- Role: the soft body that fills out a powered hand, between the metal mechanism and a thin outer glove.
- Measure from the wrist joint along the wrist axis, x toward the fingers, z toward the back of the hand.
- The glove over it is 1.4 mm thick and shaped as an adult right hand, about 62 mm across at its open end (x = 9), 77 mm over the knuckles and 90 mm over the ball of the thumb.
- At the wrist it must hold in a round groove: 44 mm at the bottom, 49 mm at the flange, 3.5 mm wide, from x = 8.5, centred at z = 7.5. Its wall on the wrist side is a 48 mm ring on the wrist axis, so it is open there at the back of the hand.
- The mechanism inside is up to 72 mm across at x = 45 to 60.
- Fingers and thumb each swing about 49 degrees. The drive has 6.8 N m for everything, so bending must cost little.
- It comes off for service. 40 a year.

It must stretch over a mechanism wider than its own opening, and bend at every stroke. That calls for a rubbery material in a thin wall. I use TPE, injected round a hand-shaped core from which the piece is stripped. One mould is justified here, because no plain machine can make this form. Two halves alone would not open: the thumb stands opposite the index and middle fingers, so loose pieces must fill the space between them and be taken out by hand.

The outside lies 0.1 mm inside the glove, so the glove slides on yet shows no folds. The wall is 2.2 mm: enough to keep the shape of palm and fingers between the metal parts, and thin enough to fold at the knuckles. How much torque it takes there is to be tested together with the glove.

At the wrist the wall turns inward to a flat lip, 2.8 mm thick, with a 44 mm hole. It snaps over the flange into the groove with 0.7 mm of room endways. No screws or glue are needed, and the fitter can pull it off to reach the gears.

CAD program (build123d, mm):

```python
"""Inner hand. Soft shell that gives the hand its shape; its lip sits in the round groove at the wrist.
X runs from the wrist joint toward the elbow, against the brief's x, so the fingers lie at minus X. Y points to the little finger, Z to the back of the hand."""

import functools
import math
from build123d import *

PALM_ROWS = [  # x, y from, y to, z from, z to, fullness
    (0, -31, 31, -26, 42, 2.1), (-9, -31, 31, -23, 39, 2.2), (-18, -30, 30, -21, 35, 2.4), (-30, -35, 38, -18, 33, 2.5),
    (-44, -47, 46, -23, 33, 2.7), (-64, -50, 43, -25, 35, 3.1), (-82, -44, 40, -9, 38, 2.8), (-98, -38, 39, 3, 40, 3)]
FINGER_ROWS = {  # y of the finger; then x, z, half width and half height from the web to the tip
    "index": (-25, [(-109, 20, 9.5, 12), (-119, 18, 9, 11), (-129, 12, 9, 10), (-139, 2, 9, 9), (-147, -8, 8.5, 8.5), (-153, -16, 7, 7)]),
    "middle": (-5.5, [(-112, 24, 9.5, 13), (-123, 25, 9, 12), (-135, 17, 9, 11), (-143, 3, 9, 9), (-146, -10, 8.5, 8.5), (-148, -22, 7.5, 7.5)]),
    "ring": (13, [(-111, 22, 9, 13), (-122, 22, 8.5, 11), (-134, 17, 8.5, 10), (-143, 5, 8, 9), (-147, -7, 8, 8), (-148, -18, 7, 7)]),
    "little": (31, [(-106, 19, 8, 11), (-115, 19, 8, 10), (-125, 18, 8, 9), (-133, 15, 7.5, 8), (-140, 10, 7.5, 7.5), (-147, 3, 6.5, 6.5)])}
THUMB_Y = -15
THUMB_ROWS = [(-72, -22, 18, 16), (-87, -29, 13, 13), (-101, -35, 11.5, 11), (-113, -40, 10.5, 10), (-125, -42, 10.5, 10.5), (-133, -45, 7, 7.5)]
COLUMNS = (-0.9, -0.64, -0.4, -0.12, 0.12, 0.4, 0.64, 0.9)  # where the net's lines run across the palm
RING = 2 * len(COLUMNS) + 2
GLOVE_WALL, GLOVE_PLAY, INNER_WALL, INNER_LIP = 1.4, 0.1, 2.2, 2.8
BASE_Z = 7.5
NECK_D = 44


def polar(r, angle):
    return Vector(r * math.cos(math.radians(angle)), r * math.sin(math.radians(angle)))


def digit_rings(y, rows, count, lead):
    """Rings of count points round a digit's middle line, which comes from lead."""
    line, full, rings = [lead] + [Vector(x, y, z) for x, z, _, _ in rows], 3 / (2 + math.cos(math.tau / count)), []
    for k, (_, _, wide, high) in enumerate(rows, 1):
        along = (line[min(k + 1, len(rows))] - line[k - 1]).normalized()
        spots = [polar(full, 360 * i / count) for i in range(count)]
        rings.append([line[k] + Vector(along.Z * s.Y * high, -s.X * wide, -along.X * s.Y * high) for s in spots])
    return rings


@functools.cache
def hand_net():
    points, faces = [], []

    def loop(spots):
        points.extend(spots)
        return list(range(len(points) - len(spots), len(points)))

    def bridge(*loops):
        for a, b in zip(loops, loops[1:]):
            faces.extend((a[k - 1], a[k], b[k], b[k - 1]) for k in range(len(a)))

    def cap(rim, crown=Vector()):
        half = len(rim) // 2
        mids = [rim[0], *loop([(points[rim[k]] + points[rim[-k]]) / 2 + crown for k in range(2, half - 1)]), rim[half]]
        for k in range(half - 2):
            faces.extend([(mids[k], rim[k + 1], rim[k + 2], mids[k + 1]), (mids[k + 1], rim[-k - 2], rim[-k - 1], mids[k])])

    palm, full = [], 3 / (2 + math.cos(math.tau / RING))
    for x, y0, y1, z0, z1, n in PALM_ROWS:
        back = [(c, (1 - abs(c) ** n) ** (1 / n)) for c in COLUMNS]
        spots = [(-1, 0), *back, (1, 0), *((c, -rise) for c, rise in back[::-1])]
        palm.append(loop([Vector(x, (y0 + y1 + a * (y1 - y0) * full) / 2, (z0 + z1 + b * (z1 - z0) * full) / 2) for a, b in spots]))
    roots = []
    for y, rows in FINGER_ROWS.values():
        rings = digit_rings(y, rows, 6, Vector(PALM_ROWS[-1][0], y, rows[0][1]))
        for k in (0, 3):  # the webs between the fingers
            rings[0][k] = Vector(rings[0][k].X + 1, y + (rings[0][k].Y - y) * 0.75, rings[0][k].Z)
        loops = [loop(r) for r in rings]
        bridge(*loops)
        cap(loops[-1])
        roots.append(loops[0])
    bridge(*palm, [roots[0][0], *(r[k] for r in roots for k in (1, 2)), roots[-1][3], *(r[k] for r in roots[::-1] for k in (4, 5))])
    for a, b in zip(roots, roots[1:]):
        faces.extend([(a[3], a[2], b[1], b[0]), (a[4], a[3], b[0], b[5])])
    ball = [[palm[row][k] for k in (0, -1, -2, -3, -4)] for row in (4, 5, 6)]  # the thumb grows from these four by two faces
    faces[:] = [f for f in faces if not set(f) <= {i for row in ball for i in row}]
    for row in ball:
        points[row[-1]] += Vector(0, 5, 0)
    thumb = [loop(r) for r in digit_rings(THUMB_Y, THUMB_ROWS, 12, Vector(-62, THUMB_Y, -6))]
    bridge([ball[1][0], *ball[2], ball[1][4], *ball[0][::-1]], *thumb)
    cap(thumb[-1], Vector(-3, 0, -1))
    return points, faces


def smooth(points, faces):
    """For each point of a net its place on the surface, and the Bezier points beside that, in each face and on each edge."""
    around, inner, along = {}, {}, {}
    for f in faces:
        for i in f:
            around.setdefault(i, []).append(f)
    for f in faces:
        for k, i in enumerate(f):
            n = len(around[i])
            inner[f, i] = (points[i] * n + (points[f[k - 1]] + points[f[k - 3]]) * 2 + points[f[k - 2]]) / (n + 5)
            for j in (f[k - 1], f[k - 3]):
                along[i, j] = along.get((i, j), Vector()) + inner[f, i] / 2
    return {i: sum((inner[f, i] for f in fs), Vector()) / len(fs) for i, fs in around.items()}, inner, along


def normals(faces, corner, along):
    total = {}
    for f in faces:
        for k, i in enumerate(f):
            total[i] = total.get(i, Vector()) + (along[i, f[k - 3]] - corner[i]).cross(along[i, f[k - 1]] - corner[i])
    return {i: v.normalized() for i, v in total.items() if i >= RING}


@functools.cache
def hand_inward():
    """How each point of the net moves when the surface goes 1 mm inward."""
    points, faces = hand_net()
    corner, _, along = smooth(points, faces)
    normal = normals(faces, corner, along)
    inward = moves = [-normal.get(max(i, RING + i % RING), Vector()) for i in range(len(points))]
    for _ in range(2):
        reached = smooth(moves, faces)[0]
        moves = [v + inward[i] - reached[i] if i in reached and i >= 2 * RING else v for i, v in enumerate(moves)]
    return [Vector(0, v.Y, v.Z) if i < 3 * RING else v for i, v in enumerate(moves)]


def hand_surface(depth, short=0):
    """The faces that lie depth under the glove's outside and end short of its cuff, and their edge at the wrist."""
    points, faces = hand_net()
    moved = [p + v * depth - Vector(short * (i < 3 * RING), 0, 0) for i, (p, v) in enumerate(zip(points, hand_inward()))]
    corner, inner, along = smooth(moved, faces)
    normal = normals(faces, corner, along)
    along = {(i, j): p - normal[i] * (p - corner[i]).dot(normal[i]) for (i, j), p in along.items() if i >= RING}
    patches = [Face.make_bezier_surface([[corner[a], along[a, d], along[d, a], corner[d]], [along[a, b], inner[f, a], inner[f, d], along[d, c]],
                                         [along[b, a], inner[f, b], inner[f, c], along[c, d]], [corner[b], along[b, c], along[c, b], corner[c]]])
               for f in faces if min(f) >= RING for a, b, c, d in [f]]
    rim = [(RING + (k - 1) % RING, RING + k) for k in range(RING)]
    return patches, Wire([Edge.make_bezier(corner[a], along[a, b], along[b, a], corner[b]) for a, b in rim])


def sewn(faces):
    solid = Solid(Shell(faces))
    return solid if solid.volume > 0 else Solid(solid.wrapped.Reversed())


depth = GLOVE_WALL + GLOVE_PLAY
(outside, edge), (inside, inner_edge) = hand_surface(depth), hand_surface(depth + INNER_WALL, INNER_LIP)
necks = [Wire.make_circle(NECK_D / 2, Plane.YZ.offset(PALM_ROWS[1][0] - x)).translate((0, 0, BASE_Z)) for x in (0, INNER_LIP)]
with BuildPart() as shell:
    add(sewn([*outside, *inside, Face(edge, necks[:1]), Face(inner_edge, necks[1:]), Face.extrude(necks[0].edge(), (-INNER_LIP, 0, 0))]))

result = shell.part
```
